- Lower front casing of a benchtop instrument, with a shelf on top below the door. 200 a year.
- Datum: x forward from the cabinet's front plane, y from the middle, height above the base's top face, in mm.
- Base: 3.4 holes at (47, ±70), screws from below. The front feet's M6 spindles stand 6 high at (40, ±111).
- Cabinet sides: outer faces at y ±140. M3 threads in the front plane at y ±129, height 136.5. These screws must be hidden by the shut door.
- Door: lower edge at height 131, front 82 forward at its sides.
- Sample stage and vial holder: they reach x 51 and y -87 to 84, and dip to height 119. A light guide bends below them.
- A 1.5 mm steel rim will be welded round the front and sides of the shelf's opening.
- Push-in tube clip for a 5 mm hole: (54, 102).
- Splashed with dilute acid and base. It carries only a hand's push.

The stage dips below the shelf, so the shelf needs a large opening. It is 179 mm wide, reaches 64.5 mm forward and is open at the back. With the 1.5 mm rim in place, 1 mm stays free beside the vial holder.

The casing is 1.5 mm DC01 steel, laser-cut, brushed at the edges and folded. It is powder-coated after the rim is welded in, since welding would burn the powder. It stands 128 mm high, which leaves 3 mm below the door, and 280 mm wide.

Behind the shelf on each side a 10 mm fold carries an ear with a 3.4 mm hole. The ears lie above the door's lower edge, so the shut door hides their screws.

A 34 mm flange rests on the base. It has two holes for press-in M3 nuts, because the screws come from below. Its rear edge has a half-round notch, 10 mm across, at each foot, clear of the M6 spindle.

The part in build123d (millimetres):

```python
"""Plinth. The base's top face lies at z = 50."""

from build123d import *

X, Y, Z = Vector(1, 0, 0), Vector(0, 1, 0), Vector(0, 0, 1)
BOTH = (-1, 1)
CUT = Mode.SUBTRACT
UP = (Align.CENTER, Align.CENTER, Align.MIN)
CLEAR = {2.5: 2.7, 3: 3.4, 4: 4.5}
CLINCH = {3: (4.2, 6.3, 1.5), 4: (5.4, 7.9, 2), 6: (8.7, 11, 4)}  # hole, body, height
HALF = 140
BOTTOM = 50
SHEET = 1.5
BEND = 2 * SHEET  # outside radius
FLANGE_Y = 129
FEET = [(x, s * 111) for x in (40, -202) for s in BOTH]
PLINTH_TOP = 178
RIM_HALF = 89.5
RIM_X = 64.5
EAR_Z = PLINTH_TOP + 8.5
PLINTH_SCREWS = [(47, s * 70) for s in BOTH]
CLIP = Vector(54, 102, PLINTH_TOP)
COVER_BACK = 1
COVER_SIDE = 74


def at(point, way=Z, across=None):
    """A place whose z points along way."""
    return Location(Plane(Vector(point), x_dir=across or (Y if abs(way.X) > 0.9 else X), z_dir=way))


def block(x0, x1, y0, y1, z0, z1, mode=Mode.ADD):
    with Locations(((x0 + x1) / 2, (y0 + y1) / 2, (z0 + z1) / 2)):
        Box(abs(x1 - x0), abs(y1 - y0), abs(z1 - z0), mode=mode)


def rods(points, way, d, length, mode=Mode.ADD):
    with Locations(*[at(p, way) for p in points]):
        Cylinder(d / 2, length, align=UP, mode=mode)


def holes(points, way, d, depth):
    rods(points, way, d, depth, CUT)


def flange(start, end, flat, leg, length, wings=(0, 0), t=SHEET):
    """A square bend along the outside corner from start to end. The parent face runs off along flat, the leg along leg; wings lengthen the leg to close a corner."""
    start, span = Vector(start), Vector(end) - Vector(start)
    along = span.normalized()
    with BuildPart() as part:
        with BuildSketch(Plane(start, x_dir=flat, z_dir=flat.cross(leg))):
            with Locations((2 * t, 2 * t)):
                Circle(2 * t)
                Circle(t, mode=CUT)
            Rectangle(2 * t, 2 * t, align=Align.MIN, mode=Mode.INTERSECT)
        extrude(amount=span.length, dir=along)
        with BuildSketch(Plane(start - along * wings[0] + leg * 2 * t, x_dir=flat, z_dir=flat.cross(leg))):
            Rectangle(t, length - 2 * t, align=Align.MIN)
        extrude(amount=span.length + sum(wings), dir=along)
    return part.part


front, under, inside = COVER_SIDE, PLINTH_TOP - SHEET, HALF - BEND - 1
with BuildPart() as plinth:
    block(front - SHEET, front, BEND - HALF, HALF - BEND, BOTTOM + BEND, PLINTH_TOP - BEND)
    add(flange((front, -inside, PLINTH_TOP), (front, inside, PLINTH_TOP), -Z, -X, front - BEND, (2.2, 2.2)))
    add(flange((front, -inside, BOTTOM), (front, inside, BOTTOM), Z, -X, 34))
    with BuildSketch(Plane.XY.offset(under)):
        RectangleRounded(2 * RIM_X, 2 * RIM_HALF, BEND)
    extrude(amount=SHEET, mode=CUT)
    for s in BOTH:
        add(flange((front, s * HALF, BOTTOM + BEND + 1), (front, s * HALF, PLINTH_TOP - BEND - 1), -s * Y, -X, front - COVER_BACK, (BEND + 1, BEND + 1)))
        add(flange((0, s * RIM_HALF, under), (0, s * (FLANGE_Y + 6.5), under), X, Z, 11.5))
        with BuildSketch(Plane.YZ):
            with Locations((s * (FLANGE_Y - 1), EAR_Z + 1)):
                RectangleRounded(15, 11, 3)
        extrude(amount=SHEET)
    holes([(0, s * FLANGE_Y, EAR_Z) for s in BOTH], X, CLEAR[3], SHEET)
    holes([(x, y, BOTTOM) for x, y in PLINTH_SCREWS], Z, CLINCH[3][0], SHEET)
    holes([(x, y, BOTTOM) for x, y in FEET[:2]], Z, 10, SHEET)
    holes([CLIP], -Z, 5, SHEET)

result = plinth.part
```
